Heater leads leave a hot vacuum chamber through holes in a partition beside it. They are drawn out by hand at assembly, and no pull may reach the heater pads. This part is what they are tied to with glass cord.
- It stands on a stiffening belt of 304 round the chamber, on the belt's upright side face. Take its foot there as datum. The face is 2 mm sheet with a gusset behind it, held by an 8 mm plug weld. The foot overlaps this weld, whose middle lies 4.3 mm lower and 0.8 mm to the right.
- The hole for the leads is 54 mm straight out from that face, 62 mm to the left and 8 mm lower. The bundle, about 10 mm thick, runs level toward it.
- The chamber slides into its cabinet with this part on. Nothing may reach more than 21.5 mm left or 18 mm above the foot.
- Surroundings up to 250 °C, dry.
- One on the belt's front face and one on its rear face: 1,600 a year.

At 250 °C a plastic tie base is out, so the anchor is a bent and cross-drilled piece of 6 mm 304 rod, tumbled, welded to the belt and passivated. The plug weld under its foot is ground flush first.

It runs 54 mm out from the belt, as far as the hole for the leads lies, then turns 20 mm toward it. The leads lie along the underside of this toe and are tied to it there. That keeps them in line with the hole. The toe's end stays 1.5 mm inside the belt's outline, so it cannot catch as the chamber slides in.

A pull on the leads bends the rod at its foot, with a lever of 54 mm. Cold 304 yields at about 210 MPa, so 6 mm takes 210 × 21.2 / 54 = 82 N. A 4 mm rod would give way at 24 N, which a hand easily exceeds.

A pull toward the hole for the leads runs along the toe. On a plain toe only friction keeps the cord from sliding off the end, and the pull then reaches the pads. So the toe has a 3 mm cross hole, 5 mm from its end and in the plane of the bend. The cord is passed through it and round the leads. Both mouths of the cross hole are countersunk to 5 mm, and the tumbling rounds their edges, so that they don't cut the cord.

The single bend has a 9 mm radius on the centreline. The rod and its cross hole lie in one plane, so the same piece serves both faces of the belt.

CAD program (CadQuery, mm):

```python
"""Lead anchor. Stands on the belt; the heaters' leads are tied to it, so that no pull reaches a pad.

The middle of its foot is the origin. Z points straight out from the belt's upright face, X left toward the hole.
"""

import cadquery as cq

BELT_W = 120
PAD_OFFSET = 114
ANCHOR_D = 6
ANCHOR_L = PAD_OFFSET - BELT_W / 2
ANCHOR_TOE = 20
ANCHOR_R = 9
CORD_HOLE_D = 3
CORD_HOLE_IN = 5  # from the toe's end
CORD_MOUTH_D = 5  # countersunk at 90 degrees

path = (
    cq.Workplane("XZ")
    .moveTo(0, 0)
    .lineTo(0, ANCHOR_L - ANCHOR_R)
    .tangentArcPoint((ANCHOR_R, ANCHOR_R), relative=True)
    .lineTo(ANCHOR_TOE, ANCHOR_L)
)

# The cord passes through the toe, so that it can't slide off; drill and both countersinks are one cutter
bore = CORD_HOLE_D / 2
neck = (ANCHOR_D - CORD_MOUTH_D + CORD_HOLE_D) / 2
cord_hole = (
    cq.Workplane("YZ", origin=(ANCHOR_TOE - CORD_HOLE_IN, 0, ANCHOR_L))
    .polyline([(0, -neck - 2), (bore + 2, -neck - 2), (bore, -neck), (bore, neck), (bore + 2, neck + 2), (0, neck + 2)])
    .close()
    .revolve()
)

result = cq.Workplane("XY").circle(ANCHOR_D / 2).sweep(path).cut(cord_hole)
```
